An outdoor breaker must carry its ratings where they can be read for decades. The plate goes on the front of the steel hanger above the tank, over a 76 x 54 mm window in it.

From the window's centre:

- Four 3 mm rivets, at 55 mm to each side and 30 mm up and down, through 4 mm of galvanised steel.
- Bolt washers below reach up to 36 mm under the centre. The hanger's top sheet begins 36 mm above it.
- The steel face is at least 86 mm wide to each side.
- Sun, rain and wind; no load but its own weight.
- As much height for text as the place allows. 1,200 a year.

Height is the tight direction: 72 mm between the washers and the top sheet. A plate 70 mm high leaves 1 mm at each edge. The rivets then sit 5 mm in from the edge. I keep the same 5 mm at the sides, which makes the plate 120 mm wide. It covers the window with 22 mm of overlap left and right and 8 mm above and below.

Aluminium 5052 doesn't rust, takes paint well and is easily cut flat. At 1 mm thick it stays stiff enough over the window, since it is riveted at all four corners.

The holes are 3.1 mm, so the rivets drop in and fill them when set. The corners are rounded to 1.5 mm, to leave no sharp points for hands.

CAD program (CadQuery, mm):

```python
"""Nameplate."""

import cadquery as cq

NAMEPLATE, NAME_RIVETS = (120, 70), (110, 60)
SIGN_T = 1
RIVET_HOLE = 3.1

result = (
    cq.Workplane("XY")
    .box(*NAMEPLATE, SIGN_T, centered=(True, True, False))
    .edges("|Z")
    .fillet(1.5)
    .faces(">Z")
    .workplane(origin=(0, 0, 0))
    .rarray(*NAME_RIVETS, 2, 2)
    .hole(RIVET_HOLE)
)
```
